- Closes the underside of a robot's base and carries a loop of cables, which slides on it as the robot turns.
- Datum: the middle of the base, at floor level; 0° is the front.
- It seats against three cast lugs from below. Their faces are 24 mm wide and 12 mm above the floor, centred 276 mm out at 80°, 180° and -80°. Each has an M6 thread at that centre, 12 mm deep.
- The room is eight-sided, 590 mm across its narrower flats.
- The loop weighs about 2 kg and lies mostly toward the front.
- Nothing may touch the floor.
- Sliding cable sheaths must not meet a sharp edge or a step.
- 500 a year.

Cables should slide on one unbroken surface, so this is a plain disc with no folds or ribs, and no openings but its screw holes. It is laser cut from mild steel and powder-coated, which gives the sheaths a smooth face and keeps off rust. In front the loop rubs on the rim, where the square edges that the laser leaves could cut the sheaths. Both edges of the rim are therefore rounded to 0.5 mm before the disc is coated.

At 576 mm across it leaves 7 mm to the flats of the room, enough for cast walls. Three 6.6 mm holes for M6 screws match the lugs, 12 mm in from the rim.

The front has no lug, so about 240 mm of the disc overhangs there. I expect 2 mm sheet to sag a few millimetres there under the loop. The underside stands 10 mm above the floor, so the sag should be measured on the first one. The M6 heads are 6 mm high and keep 4 mm from the floor.

The model, in build123d:

```python
"""Cable tray.

Z = 0 is the upper face, which meets the lugs 12 mm above the floor; Z points down and X to the front.
"""

from collections import namedtuple
from build123d import *

Bolts = namedtuple("Bolts", "size length circle count start")
Ring = namedtuple("Ring", "bore outside width")


def turn(angle):
    return Rot(0, 0, angle)


CLEARANCE = {3: 3.4, 4: 4.5, 5: 5.5, 6: 6.6, 8: 9, 10: 11, 12: 13.5, 16: 17.5, 24: 26}
TRAY = Ring(0, 576, 2)
RIM_ROUNDING = 0.5  # on both edges, before coating: the cables slide over the rim in front
TRAY_BOLTS = Bolts(6, 12, 552, 3, 80)
TRAY_SCREWS = [turn(a) * Pos(TRAY_BOLTS.circle / 2, 0) for a in (TRAY_BOLTS.start, 180, -TRAY_BOLTS.start)]  # none in front, where the loop lies against the wall

with BuildPart() as tray:
    with BuildSketch():
        Circle(TRAY.outside / 2)
        with Locations(TRAY_SCREWS):
            Circle(CLEARANCE[TRAY_BOLTS.size] / 2, mode=Mode.SUBTRACT)
    extrude(amount=TRAY.width)
    fillet(tray.edges().sort_by(SortBy.LENGTH)[-2:], RIM_ROUNDING)  # the two longest edges are the rim's

result = tray.part
```
